Once a car amplifier is wired, a dropped spanner must not be able to short its battery terminals. Design the cover that the fitter pushes on by hand. The terminal body is 44 mm wide and 12 mm high and stands 13 mm out from the rear panel. All positions are from the centre of the body, at the panel's face. Screw heads 5.6 mm across and 2.4 mm high sit 26.5 mm to either side. Two battery cables, 10 mm across, and a thin wire leave straight backwards, side by side. The battery cables end in bare crimp lugs to DIN 46234 for 16 mm², screwed down 9 mm from the panel; their barrels end about 20 mm further out than the screws. There is a fuse 33 mm to one side, another cover 36 mm to the other and the boot floor 17 mm below. Nothing may reach more than 35 mm from the panel. The boot is dry, with shocks of 10 g. We need 20,000 a year.

A soft moulding can hold by its own grip, so the cover is TPE and needs no clip or screw. Inside it is 43.6 × 11.6 mm, 0.2 mm a side tighter than the terminal body. A bead 0.3 mm high, 5.5 mm in from the mouth, adds grip and is low enough to spring off the mould's core.

The mouth flares by 1.2 mm a side so that it finds the body easily. The cover stops 3 mm short of the panel, because the flared mouth would otherwise land on the screw heads. That leaves 10 mm of overlap on the body.

After a 12 mm sleeve, a 19 mm nose narrows to 40.6 × 10.6 mm, open at the end. Two 10 mm cables and the thin wire pass side by side. The cover ends 34 mm from the panel.

The lugs set that length. Their bare barrels reach 9 + 20 = 29 mm, so with a 10 mm nose, which ends at 25 mm, about 4 mm of live metal would stand out of the cover, where a dropped spanner can bridge it. The 19 mm nose ends 5 mm past the barrels and within the 35 mm allowed.

The wall is 1.5 mm at the nose, and 1° of draft outside thickens it by 0.2 mm towards the mouth.

The part in CadQuery (millimetres):

```python
"""Power cover. Z = 0 is its mouth, 3 mm from the panel's face, and +Z points away from the panel."""

import math
import cadquery as cq

TERMINALS = {  # x, poles, tiers, pitch; the power cells take DIN 46234 lugs for 16 mm2
    "Subwoofer": (-48, 4, 1, 10), "Speaker": (10, 4, 2, 10), "Power": (70, 3, 1, 14)}
TIER_H = 12
TIER_STEP = 9
BARRIER = 2
COVER_T, COVER_SLEEVE, COVER_FLARE, COVER_SQUEEZE, COVER_BEAD = 1.5, 12, 1.2, 0.2, 0.3
COVER_NOSE = {"Subwoofer": 10, "Speaker": 10, "Power": 19}  # the power cover's reaches past the lugs' bare barrels
COVER_TAPER = {"Subwoofer": (4, 2), "Speaker": (4, 2), "Power": (1.5, 0.5)}  # of the nose, sideways and in height


def terminal_size(name):
    _, poles, tiers, pitch = TERMINALS[name]
    return poles * pitch + BARRIER, tiers * TIER_H


def cover_form(name, wall):
    """The cover's inside with its flared mouth and gripping bead, or with a wall its drafted outside."""
    w, h = [s - 2 * COVER_SQUEEZE for s in terminal_size(name)]
    sleeve = COVER_SLEEVE + (TERMINALS[name][2] - 1) * TIER_STEP
    mouth = [(0, -COVER_FLARE, -COVER_FLARE), (1, -COVER_FLARE, -COVER_FLARE), (3, 0, 0)]
    bead = [] if wall else [(4, 0, 0), (5.5, COVER_BEAD, COVER_BEAD), (7, 0, 0)]
    sections = []
    for z, in_w, in_h in [*mouth, *bead, (sleeve, 0, 0), (sleeve + COVER_NOSE[name], *COVER_TAPER[name])]:
        skin = wall and wall + (sleeve - min(z, sleeve)) * math.tan(math.radians(1))
        section = (
            cq.Sketch()
            .rect(w + 2 * (skin - in_w), h + 2 * (skin - in_h))
            .vertices()
            .fillet(wall + 0.5)
            .reset()
        )
        sections.append(section.moved(cq.Location(cq.Vector(0, 0, z))))
    return cq.Workplane("XY").placeSketch(*sections).loft(ruled=True)


name = "Power"

cover = cover_form(name, COVER_T).cut(cover_form(name, 0))

result = cover
```
